Hot gas from a circuit breaker's arc rises between fourteen steel plates in a resin case. The lid on that case must let the gas out upward and keep the plates from jumping out. Take the case's rim as height zero, and measure back from its front face and sideways from its middle, in mm.

- Case: 75 wide, 74 from front to back.
- Plates: 1.5 thick, the first 5.8 back, then every 4.8 to 68.2. Their ears end level with the rim, from 30 to 34 on either side. Between the ears the plates' top edges lie 4 lower.
- Four 3.5 mm tapping screws, 37.5 to either side, 8.2 and 65.8 back, in bosses 8 across.
- The chamber round the case is 84.6 wide at its narrowest.

The gas pressure in a fault isn't known yet; the short-circuit test will show it. Live parts at 690 V lie below. Plan for 60,000 lids a year.

Arc gas blows straight through this lid, so it is glass-filled polyester (BMC), which doesn't melt. It is a flat plate 4 mm thick, compression moulded with its slots and screw holes, so nothing is drilled.

The lid is 83 wide, enough to cover the screw bosses and still pass down the chamber. It lies flat on the rim and so on the plates' ears. The slots end 30 mm from the middle, where the ears begin, which leaves solid resin over every ear.

Thirteen gaps between the plates need an outlet. Slots 5 mm wide over each gap would run into each other at 4.8 pitch. They stand over every second plate instead: seven rows, each but the last serving the gaps on both sides of its plate. The bars between rows are then 4.6 mm wide.

A 6 mm rib down the middle divides each row into two slots of 27 mm. It ties the bars together, but nothing holds it down and it is no thicker than they are, so the bars still span 60 mm against the gas. Slots and holes taper 2° so that the lid leaves the tool easily.

CAD program (build123d, mm):

```python
"""Chute lid. Holds the plates down by their ears. Its slots stand over every second plate, so that about half of each gap opens straight upward.
z = 0 is the case's rim, and y = 47 its front face."""

from build123d import *

DRAFT = 0.5
SIDES = (-1, 1)
CHUTE_Y = (47, 121)
CHUTE_HALF = 37.5
SPLITTERS = 12
SPLITTER_PITCH = 4.8
CHUTE_PLATE_YS = [sum(CHUTE_Y) / 2 + (k - (SPLITTERS + 1) / 2) * SPLITTER_PITCH for k in range(SPLITTERS + 2)]  # middles of all fourteen plates: twelve splitters and an end plate before and behind them
LID_T = 4
LID_SLOT = (3, 30, 5)
LID_BOSS = 8
LID_SCREWS = [(s * CHUTE_HALF, (CHUTE_PLATE_YS[k] + CHUTE_PLATE_YS[k + 1]) / 2) for s in SIDES for k in (0, SPLITTERS)]


def rect(u0, u1, v0, v1, radius=0):
    with BuildSketch() as sketch:
        with Locations(((u0 + u1) / 2, (v0 + v1) / 2)):
            RectangleRounded(abs(u1 - u0), abs(v1 - v0), radius) if radius else Rectangle(abs(u1 - u0), abs(v1 - v0))
    return sketch.sketch


def discs(diameter, *centres):
    with BuildSketch() as sketch:
        with Locations(*centres):
            Circle(diameter / 2)
    return sketch.sketch


def field(s, x0, x1, z0, z1, radius=0):
    """A rectangle of the right side, on side s."""
    return rect(s * x0, s * x1, z0, z1, radius)


def drafted(plane, depth, *sketches, angle=DRAFT, floor=0):
    """Prisms from the plane along its normal, which narrow by the draft on their way; floor is the radius round their far end."""
    way = plane.z_dir * (1 if depth > 0 else -1)
    prisms = [Solid.extrude(plane * face, plane.z_dir * depth) for sketch in sketches for face in sketch.faces()]
    prisms = [p.draft([f for f in p.faces() if abs(f.normal_at().dot(way)) < 0.5], Plane(plane.origin, z_dir=way), angle) for p in prisms]
    return [p.fillet(floor, p.faces().sort_by(Axis(plane.origin, way))[-1].edges()) if floor else p for p in prisms]


start, end, wide = LID_SLOT
with BuildPart() as lid:
    add(drafted(Plane.XY, LID_T, rect(-CHUTE_HALF - LID_BOSS / 2, CHUTE_HALF + LID_BOSS / 2, *CHUTE_Y, 3)))
    add(drafted(Plane.XY.offset(LID_T), -LID_T, discs(3.9, *LID_SCREWS), *[field(s, start, end, y - wide / 2, y + wide / 2, 1.5) for s in SIDES for y in CHUTE_PLATE_YS[1::2]], angle=2), mode=Mode.SUBTRACT)

result = lid.part
```
